- Carries a prosthetic hand on the locking sleeve of a forearm socket. Datum: turning axis, z from the coupling face, angles from the thumb side.
- Sleeve: 29.3 mm, turns inside it up to z 17.3; at half a turn it drops 1.6 mm to release, and the ratchet balls follow it.
- Six loose keys, 4.2 × 2 mm, hang the sleeve: z 11.8, radius 13.5 to 17.6, at 9, 45, 99, 171, 225, 261°.
- Thrust ring: bore 30.96, z 8.4 to 9.9, pressed on. Plastic ring: bore 35.5, z 10 to 13.6; it may creep.
- Four 4 mm ratchet balls with springs, radius 13.7, at ±18° and 180 ± 18°.
- Connector: M16 × 1, shoulder at z 20.5, thread to 23.5.
- Wrist base on z 28.4: 21.94 mm pilot, four M2 screws at x ±13, y ±8.5.
- Release button: 3.1 mm thick, at 126°, top z 28.35, pressed in by 1.15 mm. Its toe, radius 10.75 to 12.4, reaches down into the sleeve; a 2.5 mm spring at z 23.6 pushes it out.
- Wrist-lock tab stops at y 15.9.
- Wrist's locking sector: 15 mm wide, swings into the body down to z 24, between y -11 and 3.9.
- Bending load 16 N m. Sweat. 100 a year.

Nearly every interface lies round one axis, so the body is turned from 7075; pockets, flat and holes are milled afterwards, the square slot for the button's toe is broached, and it is anodised. A milling cutter would leave that slot's corners round, and the toe fills them.

The sleeve runs in a 29.36 mm bore, 0.03 mm clear all round. The keys go in from outside through windows 0.03 mm larger than themselves, and the plastic ring then covers them. That ring sits on a 35.6 mm skirt behind a barb of 36.2 mm, which still holds it when creep has eased the fit.

A 3 mm web carries the connector's thread. Above it, a 22 mm bore centres the wrist base. The ratchet's bores are 4.1 mm and open at the top, so balls and springs drop in before the base closes them.

The bending load tips the base about the flat at y 15.9. The far screws stand 24.4 mm from it, so each takes at most 16,000 / (2 × 24.4) = 330 N, in M2 threads 4.5 mm deep, of which the screws fill 3.2 mm. The flat also stops the wrist-lock tab.

CAD program (CadQuery, mm):

```python
"""Plug body."""

import math
import cadquery as cq

PITCH = {2: 0.4, 2.5: 0.45, 3: 0.5, 4: 0.7}
TAP_RUN_OUT = 2  # pitches drilled past a blind thread
RUN = 0.03
LEAD_IN = 0.3
CORNER = 1.25


def polar(radius, degrees):
    return radius * math.cos(math.radians(degrees)), radius * math.sin(math.radians(degrees))


def turned(point, degrees):
    return polar(math.hypot(*point), math.degrees(math.atan2(point[1], point[0])) + degrees)


LOCK_RING_Z = (10, 13.6)
SLEEVE_D = 29.3
SLEEVE_TOP = 17.3
HANGER_KEY = (4.2, 2)
HANGER_REACH = (13.5, 17.6)
HANGER_Z = 11.8
HANGER_ANGLES = (9, 45, 99, 171, 225, 261)
RELEASE_DROP = 1.6
BUTTON_ANGLE = 126
BUTTON_SLOT = 3.2
BUTTON_FLOOR = 25.9
BUTTON_FACE = 22
BUTTON_TOE = (10.75, 12.4)
BUTTON_SPRING_D = 2.5
BUTTON_SPRING_Z = 23.6
BUTTON_SPRING_SEAT = 3.6
RATCHET_BALL = 4
RATCHET_R = 13.7
RATCHET_NOTCHES = 20
PLUG_D, PLUG_NECK_D, PLUG_STEP_Z, PLUG_TOP = 37, 35.4, 17, 28.4
NECK_LINE_Z, NECK_LINE, SPANNER_HOLE, SPANNER_ANGLE, BAND_NICK = 19, (0.5, 0.3), (1.5, 1.5), HANGER_ANGLES[-1], 0.3
SKIRT_D, SKIRT_SPIGOT_D, SKIRT_FOOT, PLUG_WEB, PLUG_PILOT, PLUG_POCKET_Y = 35.6, 31, 8.4, (20.5, 23.5), 22, (-11.8, 5)
SKIRT_BARB_D, SKIRT_BARB_HEIGHT, SKIRT_BARB_PLAY = 36.2, 0.7, 0.1  # the lock ring snaps over it
COAX_THREAD = 16
BASE_SCREW_D, BASE_SCREW_DEPTH = 2, 4.5
BASE_SCREW_X = 13
BASE_SCREW_Y = 8.5
WINDOW_HALF = 7.8
LOCK_T = 1.52
LOCK_Z = 32
LOCK_STROKE = 4.5
TAB_KNEES = (-16.1, 18.1)
TAB_DROP = 8
TAB_BEND = 2.3


def span(u, v):
    return [(u[0], v[0]), (u[1], v[0]), (u[1], v[1]), (u[0], v[1])]


def both(half, about=0):
    return about - half, about + half


def ring(points):
    """Revolves an outline of (radius, z) points about Z."""
    return cq.Workplane("XZ").polyline(points).close().revolve(360, (0, 0), (0, 1))


def prism(points, ends):
    """Extrudes an outline of (x, y) points between two heights."""
    return cq.Workplane("XY", origin=(0, 0, ends[0])).polyline(points).close().extrude(ends[1] - ends[0])


def bore(places, d, depth):
    """Drills down from the top of the plug."""
    return cq.Workplane("XY", origin=(0, 0, PLUG_TOP)).pushPoints(places).circle(d / 2).extrude(-depth)


GUIDE_R = SLEEVE_D / 2 + RUN
BASE_SCREWS = [(x, y) for x in both(BASE_SCREW_X) for y in both(BASE_SCREW_Y)]
RATCHET_PLACES = [polar(RATCHET_R, angle) for side in (0, 180) for angle in both(360 / RATCHET_NOTCHES, side)]
HANGER_ROOT = HANGER_REACH[0] - 0.1
HANGER_WINDOW = [size + RUN for size in HANGER_KEY]
SKIRT_SEAT_Z = (LOCK_RING_Z[0] + SKIRT_BARB_HEIGHT, LOCK_RING_Z[1])
SKIRT_NOSE = [(SKIRT_SPIGOT_D / 2, SKIRT_FOOT), (SKIRT_SPIGOT_D / 2, LOCK_RING_Z[0]), (SKIRT_D / 2 - SKIRT_BARB_PLAY, LOCK_RING_Z[0]), (SKIRT_BARB_D / 2, SKIRT_SEAT_Z[0])]
PLUG_SKIRT = [*SKIRT_NOSE, *((SKIRT_D / 2, z) for z in SKIRT_SEAT_Z), (PLUG_D / 2, LOCK_RING_Z[1])]
PLUG_NECK = [(PLUG_D / 2, PLUG_STEP_Z - LEAD_IN), (PLUG_D / 2 - LEAD_IN, PLUG_STEP_Z), (PLUG_NECK_D / 2, PLUG_STEP_Z), (PLUG_NECK_D / 2, PLUG_TOP)]
PLUG_MOUTH = [(PLUG_PILOT / 2 + LEAD_IN, PLUG_TOP), (PLUG_PILOT / 2, PLUG_TOP - LEAD_IN), (PLUG_PILOT / 2, PLUG_WEB[1])]
PLUG_SOCKET = [(PLUG_PILOT / 2, PLUG_WEB[0]), (PLUG_PILOT / 2, SLEEVE_TOP + 0.15), (GUIDE_R, SLEEVE_TOP + 0.15), (GUIDE_R, SKIRT_FOOT + LEAD_IN), (GUIDE_R + LEAD_IN, SKIRT_FOOT)]
PLUG_FLAT, PLUG_FLAT_FOOT = TAB_KNEES[1] + TAB_BEND - LOCK_STROKE, LOCK_Z - LOCK_T - TAB_DROP  # it stops the lock plate's back tab
PLUG_SIDE_HOLES = [(SPANNER_ANGLE, NECK_LINE_Z, SPANNER_HOLE),
                   (BUTTON_ANGLE, BUTTON_SPRING_Z, (BUTTON_SPRING_D + 0.1, BUTTON_SPRING_SEAT))]
BUTTON_WAY, TOE_WAY = [[turned(p, BUTTON_ANGLE) for p in span((BUTTON_TOE[1] - BUTTON_SLOT, end), both(BUTTON_SLOT / 2))] for end in (BUTTON_FACE, BUTTON_TOE[1])]
SPANNER_NICK = [turned((PLUG_D / 2 + x, y), SPANNER_ANGLE) for x, y in ((-BAND_NICK, 0), (0, -BAND_NICK), (0, BAND_NICK))]

width, depth = NECK_LINE
body = (
    ring([*PLUG_SKIRT, *PLUG_NECK, *PLUG_MOUTH, *((COAX_THREAD / 2, z) for z in PLUG_WEB[::-1]), *PLUG_SOCKET])
    .cut(ring(span((PLUG_NECK_D / 2 - depth, PLUG_D), both(width / 2, NECK_LINE_Z))))
    .cut(prism(SPANNER_NICK, (LOCK_RING_Z[1], PLUG_STEP_Z)))
    .cut(prism(span(both(WINDOW_HALF), PLUG_POCKET_Y), (PLUG_WEB[1], PLUG_TOP)).edges("|Z").fillet(CORNER))
    .cut(prism(span(both(PLUG_D / 2), (PLUG_FLAT, PLUG_D)), (PLUG_FLAT_FOOT, PLUG_TOP)))
    .cut(prism(BUTTON_WAY, (BUTTON_FLOOR, PLUG_TOP)))
    .cut(prism(TOE_WAY, (SLEEVE_TOP, PLUG_TOP)))
)

hanger_window = (
    cq.Workplane("YZ", origin=(HANGER_ROOT, 0, HANGER_Z))
    .slot2D(*HANGER_WINDOW)
    .extrude(PLUG_D / 2 - HANGER_ROOT)
)
for angle in HANGER_ANGLES:
    body = body.cut(hanger_window.rotate((0, 0, 0), (0, 0, 1), angle))

body = (
    body.cut(bore(BASE_SCREWS, BASE_SCREW_D, BASE_SCREW_DEPTH))
    .cut(bore(BASE_SCREWS, BASE_SCREW_D - PITCH[BASE_SCREW_D], BASE_SCREW_DEPTH + TAP_RUN_OUT * PITCH[BASE_SCREW_D]))
    .cut(bore(RATCHET_PLACES, RATCHET_BALL + 0.1, PLUG_TOP - SLEEVE_TOP + RELEASE_DROP + 1))
)

for angle, z, (hole_d, hole_depth) in PLUG_SIDE_HOLES:
    inward = cq.Plane(origin=(*polar(PLUG_NECK_D / 2, angle), z), xDir=(0, 0, 1), normal=(*polar(-1, angle), 0))
    body = body.cut(cq.Workplane(inward).circle(hole_d / 2).extrude(hole_depth))

result = body
```
